At the front of an outdoor robot's rain cover, a frame must carry a removable face plate and join it to deck and sides. Datum: robot's middle on the road; x left, y aft, z up, mm.

- Face plate, 2 thick on a seal pressed to 2: outer face from y −343, z 170 (300 wide) to y −314, z 360 (312 wide).
- Its M3 screws (x, z on that face): (0, 353), (±74.4, 353), (±148.8, 353), (±146, 265), (±143.2, 176), (±28, 197).
- Deck: 2 thick, z 383, front edge at y −290.
- Sides: 2 thick, x ±178, front edges from y −304 at z 157 to y −281 at z 369.
- Shoulders between sides and deck: 2 thick, at 45°, from x ±178, z 369 to x ±164, z 383.
- A computer 150 × 100 × 50 and a motor driver 140 × 80 × 34 must come out through it.
- A bumper below, 294 wide, reaches up to z 157; the tow eyes at its ends reach z 153.
- Two lugs, 3 thick and 26 wide, are welded to the frame's back at x ±125, z 193 to 196, and hold the cover's front on the chassis. Below them, a foam seal on the chassis bears on the frame's back from z 184 to 190.
- Load: the seal's push and knocks. Rain.
- 120 a year.

Seal and plate take 4 mm, so the frame's front lies 4 mm behind the plate's outer face and leans back with it. It is one piece of 2 mm 5052-H32, laser cut. Three bends turn the brow up to the deck and a facet back to each side. The seams between brow and facets, and those to deck, shoulders and sides, are welded, so the only joints that open are the sealed ones, to the plate and to the chassis.

The opening is 264 × 144 mm. The computer passes with room for a hand on each side. At the sides, 12 mm of sheet stays between nut hole and opening, which is more than the nuts need and gives the seal a broad land; at top and bottom, about 5 mm stays. Eleven 4.2 mm holes take pressed-in M3 nuts, since 2 mm of aluminium is too thin for threads that are used at every service.

Between the two facets, the lower edge is cut at z 168, 11 mm above the bumper.

CAD program (FreeCAD, mm):

```python
"""Nose."""

import math
import FreeCAD as App
import Part
from FreeCAD import Vector

SIDES = (1, -1)
UP = Vector(0, 0, 1)
DOWN = Vector(0, 0, -1)
SKIN = 2
WELD_GAP = 0.1
FOAM_GAP = 2
CLINCH = {3: (4.2, 6.3, 1.5)}  # hole, body, height
SHELL_X, SKIRT_Z, DECK_Z, SHOULDER = 178, 157, 383, 14
NOSE_LOW, NOSE_HIGH, BROW_Y = (150, -343, 170), (156, -314, 360), -290
CORNER_RUN = 1.45
NOSE_SCREW_Z, NOSE_MARGIN, SILL_SCREW = (353, 265, 176), 7, (28, 197)  # the nose cover's screws: five along its top, two more down each side, and two under the frame's opening
FRAME_BACK = FOAM_GAP + SKIN
FRAME_LOW = 168
NOSE_OPENING, NOSE_OPENING_UP = (264, 144), 20  # the way to computer, switch, radio, front driver and front motors
WINDOW_Z = 255


def leaning(low, high, z):
    """The place at height z on a face that runs from low to high, each (y, z), and looks to the left of that run."""
    dy, dz = high[0] - low[0], high[1] - low[1]
    origin = Vector(0, low[0] + dy * (z - low[1]) / dz, z)
    return App.Placement(origin, App.Rotation(Vector(1, 0, 0), math.degrees(math.atan2(dz, dy))))


PORT = leaning(NOSE_LOW[1:], NOSE_HIGH[1:], WINDOW_Z)
FRAME = PORT * App.Placement(Vector(0, 0, -FRAME_BACK), App.Rotation())


def polygon(points):
    return Part.Face(Part.makePolygon(points + points[:1]))


def clipped(corners, normal, limit):
    """The part of a polygon that lies behind a plane."""
    kept = []
    for a, b in zip(corners, corners[1:] + corners[:1]):
        over_a, over_b = normal.dot(a) - limit, normal.dot(b) - limit
        if over_a < 1e-6:
            kept.append(a)
        if min(over_a, over_b) < -1e-6 and max(over_a, over_b) > 1e-6:
            kept.append(a + (b - a) * (over_a / (over_a - over_b)))
    return kept


class Facet:
    """One flat of a blank: its outer face as drawn to the sharp corners, and what bends and seams leave of it."""

    def __init__(self, corners, normal):
        self.drawn, self.normal = corners, normal
        self.corners = list(corners)

    def edge_with(self, other):
        """The edge that this facet shares with another, or None."""
        for a, b in zip(self.drawn, self.drawn[1:] + self.drawn[:1]):
            along = (b - a).normalize()
            shared = [(p - a).dot(along) for p in other.drawn if (p - a).cross(along).Length < 1e-4]
            if len(shared) > 1 and min(max(shared), (b - a).Length) - max(min(shared), 0) > 0.5:
                return a, along
        return None

    def set_back(self, edge, distance):
        out = edge[1].cross(self.normal)
        self.corners = clipped(self.corners, out, out.dot(edge[0]) - distance)

    def butt(self, other):
        """Cuts the edge back to butt against a facet of another sheet, for a corner weld."""
        edge = self.edge_with(other)
        if edge:
            self.set_back(edge, SKIN * self.normal.cross(other.normal).Length + WELD_GAP)

    def solid(self):
        return polygon(self.corners).extrude(self.normal * -SKIN)


def facets(planes):
    """The faces of the convex body that lies behind all the planes."""
    faces = {}
    for name, (origin, normal) in planes.items():
        across = Vector(0, 1, 0) if abs(normal.x) > 0.7 else Vector(1, 0, 0)
        x = normal.cross(across).normalize()
        y = normal.cross(x)
        corners = [origin + x * i + y * j for i, j in ((-2000, -2000), (2000, -2000), (2000, 2000), (-2000, 2000))]
        for other_origin, other_normal in planes.values():
            corners = clipped(corners, other_normal, other_normal.dot(other_origin))
        faces[name] = Facet(corners, normal)
    return faces


def shell_facets():
    low, high = Vector(*NOSE_LOW), Vector(*NOSE_HIGH)
    brow = leaning(NOSE_HIGH[1:], (BROW_Y, DECK_Z), DECK_Z)
    planes = {"deck": (Vector(0, 0, DECK_Z), UP), "hem": (Vector(0, 0, SKIRT_Z), DOWN),
              "nose": (FRAME.Base, FRAME.Rotation.multVec(UP)), "brow": (brow.Base, brow.Rotation.multVec(UP))}
    corner = Vector(1, CORNER_RUN, 0).cross(high - low).normalize()
    for s in SIDES:
        planes["side", s] = (Vector(s * SHELL_X, 0, 0), Vector(s, 0, 0))
        planes["shoulder", s] = (Vector(s * SHELL_X, 0, DECK_Z - SHOULDER), Vector(s, 0, 1).normalize())
        planes["corner", s] = (Vector(s * low.x, low.y, low.z), Vector(s * corner.x, corner.y, corner.z))
    return facets(planes)


def on_nose(x, z):
    """A point of the nose's face, measured along it from x 0, z WINDOW_Z."""
    run = math.hypot(NOSE_HIGH[1] - NOSE_LOW[1], NOSE_HIGH[2] - NOSE_LOW[2])
    return x, (z - WINDOW_Z) * run / (NOSE_HIGH[2] - NOSE_LOW[2])


def nose_points():
    (low_x, _, low_z), (high_x, _, high_z), top = NOSE_LOW, NOSE_HIGH, NOSE_SCREW_Z[0]
    edge = {z: low_x + (high_x - low_x) * (z - low_z) / (high_z - low_z) - NOSE_MARGIN for z in NOSE_SCREW_Z}
    half = [(edge[top] / 2, top), *[(x, z) for z, x in edge.items()], SILL_SCREW]
    return [on_nose(0, top)] + [on_nose(s * x, z) for x, z in half for s in SIDES]


NOSE_POINTS = nose_points()


def bend(parent, child):
    """Sets both flats back from their shared edge, for a bend at an inner radius of the sheet's thickness."""
    start, along = parent.edge_with(child)
    angle = parent.normal.getAngle(child.normal)
    setback = 2 * SKIN * math.tan(angle / 2)
    parent.set_back((start, along), setback)
    child.set_back((start, -along), setback)
    return parent, child, start, along, angle, setback


def bend_solid(parent, child, start, along, angle, setback):
    """The bend, as long as both flats reach along it."""
    reach = []
    for facet, way in ((parent, -1), (child, 1)):
        inward = along.cross(facet.normal) * way
        reach.append([(p - start).dot(along) for p in facet.corners if abs((p - start).dot(inward) - setback) < 1e-4])
    root = start - along.cross(parent.normal) * setback
    a = root + along * max(min(r) for r in reach)
    b = root + along * min(max(r) for r in reach)
    depth = parent.normal * SKIN
    return polygon([a, b, b - depth, a - depth]).revolve(a - depth * 2, along, math.degrees(angle))


# The frame under the nose cover, with the brow and both corners
face = shell_facets()
nose = Facet(clipped(face["nose"].drawn, DOWN, -FRAME_LOW), face["nose"].normal)
brow = face["brow"]
corners = [face["corner", s] for s in SIDES]
blank = [nose, brow] + corners
folds = [bend(nose, flat) for flat in blank[1:]]
for corner in corners:
    corner.butt(brow)

# Fits the sheet into the open end of the shell, clear of the shell's bends
shell = [face["deck"]] + [face[name, s] for s in SIDES for name in ("shoulder", "side")]
for facet in blank:
    for other in shell:
        facet.butt(other)
for s in SIDES:
    for parent, child in ((face["deck"], face["shoulder", s]), (face["shoulder", s], face["side", s])):
        start, along = parent.edge_with(child)
        half = parent.normal.getAngle(child.normal) / 2
        out = (parent.normal + child.normal).normalize()
        limit = out.dot(start) - SKIN * (2 / math.cos(half) - math.cos(half)) - WELD_GAP
        for facet in blank:
            if facet.edge_with(parent) and facet.edge_with(child):
                facet.corners = clipped(facet.corners, out, limit)

# The opening and the clinch nuts' holes
width, height = NOSE_OPENING
opening = Part.makeBox(width, height, SKIN + 2, Vector(-width / 2, NOSE_OPENING_UP - height / 2, -SKIN - 1))
opening = opening.makeFillet(8, [e for e in opening.Edges if e.Length < SKIN + 3])
tools = [opening] + [Part.makeCylinder(CLINCH[3][0] / 2, SKIN + 2, Vector(x, y, -SKIN - 1)) for x, y in NOSE_POINTS]
plate = nose.solid().cut([tool.transformed(FRAME.toMatrix()) for tool in tools])

pieces = [facet.solid() for facet in blank[1:]] + [bend_solid(*fold) for fold in folds]
result = plate.multiFuse(pieces).removeSplitter()
Part.show(result)
```
